This piece closes a fibre plug from behind and anchors its cable. Zero is the rear face of the front tube, which has an M5 × 0.5 female thread 6.9 mm deep. The piece must end 6.6 inside it, as seat for a spring (3.1 inside, 4.1 outside) and as stop for a 2.9 tail. A sliding nut of bore 6.1 must stop at zero; its 9.5 skirt reaches 0.5 further back. A rubber boot's lip, 5.2 bore and 1.5 long, is to be held from 1.2 to 2.7, with room 6.2 wide behind it. From 3.9 on, aramid yarn 0.08 thick is crimped under a 10 mm sleeve. A 1.54 tube slides through the middle. Cable pull is 100 N, and 20 N acts sideways at the sleeve's far end. 500,000 a year.

Collar, bead and grooves on one small body suit die casting, so it is zinc, with the spigot turned and threaded afterwards, then nickel-plated. The bore narrows from 2.4 at both ends to 2.0 in the middle, so two core pins can draw. It passes the tube but stops the tail.

The spigot is 6.6 long: 5.3 of thread and a 4.3 relief, so the collar seats flat. The collar is 7.6 across and 1.2 thick, with flats at 7 for the driver. Behind it a 5.4 neck and a 6.2 bead, square in front and sloped behind, let the boot's lip snap on and hold it.

The crimp post is 4.0 in diameter and 5 long, with three grooves 0.6 wide and 0.15 deep for the yarn. At the relief, 20 N on a 15.2 lever gives 304 / 7.34 = 41.4 MPa, well within zinc's strength.

CAD program (CadQuery, mm):

```python
"""FC rear body.

z = 0 is the spigot's front end, 6.6 in front of the brief's zero; the cable is toward +z.
"""

import cadquery as cq

LEAD = 0.3
RIB_PITCH = 1.3
RIB_GROOVE = 0.6
RIB_DEPTH = 0.15
RIB_START = 0.8
FC_BODY_L = 18.6
BODY_THREAD = 5
FC_HOLDER_Z = 4.3
FC_HOLDER_HEX_L = 2.7
FC_SPRING = dict(wire=0.5, outer=4.1, active_coils=4, free_length=7.7, fitted_length=5)
FC_SPRING_Z = FC_HOLDER_Z + FC_HOLDER_HEX_L
RELIEF_D, RELIEF_L, COLLAR_D, COLLAR_L, COLLAR_FLATS = 4.3, 1.3, 7.6, 1.2, 7
NECK_D, NECK_L, BEAD_D, BEAD_L = 5.4, 1.5, 6.2, 1.2
FC_POST_D, FC_POST_L, FC_WAIST_D, FC_MOUTH_D = 4, 5, 2, 2.4
FC_REAR_Z = FC_SPRING_Z + FC_SPRING["fitted_length"]
FC_POST_Z = FC_BODY_L + COLLAR_L + NECK_L + BEAD_L
SPIGOT_L, FC_REAR_L = FC_BODY_L - FC_REAR_Z, FC_POST_Z + FC_POST_L - FC_REAR_Z


def section(*corners):
    """Half section of a round piece, from (diameter, z) corners."""
    return cq.Workplane("XZ").polyline([(d / 2, z) for d, z in corners]).close()


def full(*contour):
    """Half section from the axis out to a contour."""
    return section((0, contour[0][1]), *contour, (0, contour[-1][1]))


def ribs(d, start=0):
    """Contour of a crimp post's three grooves."""
    root, starts = d - 2 * RIB_DEPTH, [start + RIB_START + RIB_PITCH * i for i in range(3)]
    return [corner for z in starts for corner in ((d, z), (root, z), (root, z + RIB_GROOVE), (d, z + RIB_GROOVE))]


relief, neck, post = SPIGOT_L - RELIEF_L, SPIGOT_L + COLLAR_L, FC_REAR_L - FC_POST_L
spigot = [(BODY_THREAD - 2 * LEAD, 0), (BODY_THREAD, LEAD), (BODY_THREAD, relief), (RELIEF_D, relief), (RELIEF_D, SPIGOT_L)]
boot_seat = [(NECK_D, neck), (NECK_D, neck + NECK_L), (BEAD_D, neck + NECK_L), (BEAD_D, neck + NECK_L + LEAD), (NECK_D, post)]
crimp_post = [(FC_POST_D, post), *ribs(FC_POST_D, post), (FC_POST_D, FC_REAR_L - LEAD), (FC_POST_D - LEAD, FC_REAR_L)]

body = full(*spigot, (COLLAR_D, SPIGOT_L), (COLLAR_D, neck), *boot_seat, *crimp_post).revolve(360, (0, 0, 0), (0, 1, 0))
bore = full((FC_MOUTH_D, 0), (FC_WAIST_D, FC_REAR_L / 2), (FC_MOUTH_D, FC_REAR_L)).revolve(360, (0, 0, 0), (0, 1, 0))
# flats for the assembly driver
flats = cq.Workplane("XY").rect(2 * COLLAR_D, COLLAR_FLATS).extrude(FC_REAR_L)

result = body.cut(bore).intersect(flats)
```
